A small motor turns a toy's head by way of a round rubber belt 1.5 mm thick, and this is the pulley on the motor; 30,000 are needed a year. The belt's other pulley runs at a diameter of 20 mm and must turn 2.5 times slower. Taking the motor's front face as datum, its knurled 2 mm shaft ends at 9 mm, the belt runs at 4.9 mm, and the gearbox wall reaches out to 2 mm; the motor does about 10,000 rpm and gives up to 0.9 mN m.

The ratio sets the running diameter: 20 / 2.5 = 8 mm. At 0.9 mN m the belt pulls with only 0.9 / 4 = 0.23 N, so strength isn't the question; getting the belt in line is.

So the bore is blind, and its floor lies 4.1 mm beyond the groove. Pressed on until the shaft meets the floor, the pulley puts the belt at 9 − 4.1 = 4.9 mm every time, and its face stays about 1 mm clear of the gearbox. The bore is 1.98 mm, 1% under the knurled shaft.

The groove has a round bottom 1.6 mm wide, and flanges of 10 mm stand 0.25 mm above the belt. The pulley is 3.6 mm wide, with a 5 mm hub that carries the bore on toward the shaft's end.

It is moulded in acetal. Two jaws form the groove, and the gate sits in the middle of the closed end, so that no weld line weakens the hub where the shaft stretches it.

The part in CadQuery (millimetres):

```python
"""Motor pulley. Its origin is in the middle of the groove, and z runs toward the shaft's end: the motor's front face lies at z = -4.9."""

import math
import cadquery as cq

RIB_DRAFT = 0.6  # degrees, on ribs, bosses and core pins
KNURL_STRAIN = 0.01  # how much smaller a hub is moulded than its knurled seat
PIN_D = 2
WORM_SHAFT_X = (-9, 28.5)
BELT_D = 1.5
BELT_X = 24.4
SMALL_PULLEY_D = 8
PULLEY_W = 3.6


def tan(degrees):
    return math.tan(math.radians(degrees))


def on_knurl(d):
    """The bore of a hub that is pressed on a knurled seat."""
    return d * (1 - KNURL_STRAIN)


pitch_d = SMALL_PULLEY_D

floor, bore = WORM_SHAFT_X[1] - BELT_X, on_knurl(PIN_D)
hub_top = floor + 1.2

groove = (  # groove for a round belt
    cq.Workplane("XZ")
    .pushPoints([(pitch_d / 2 + 1 + 0.05, 0)])
    .slot2D(2 + BELT_D + 0.1, BELT_D + 0.1)
    .revolve(360, (0, 0, 0), (0, 1, 0))
)
hub = (
    cq.Workplane("XY")
    .circle((PIN_D + 3) / 2 + hub_top * tan(RIB_DRAFT))
    .extrude(hub_top, taper=RIB_DRAFT)
)
shaft_hole = (
    cq.Workplane("XY", origin=(0, 0, -PULLEY_W))
    .circle(bore / 2)
    .extrude(floor + PULLEY_W)
)

wheel = (
    cq.Workplane("XY")
    .circle(pitch_d / 2 + 1)
    .extrude(PULLEY_W / 2, both=True)
    .cut(groove)
    .union(hub)
    .cut(shaft_hole)
    .faces("<Z")
    .edges(cq.selectors.RadiusNthSelector(0))
    .chamfer(0.3)
)

result = wheel
```
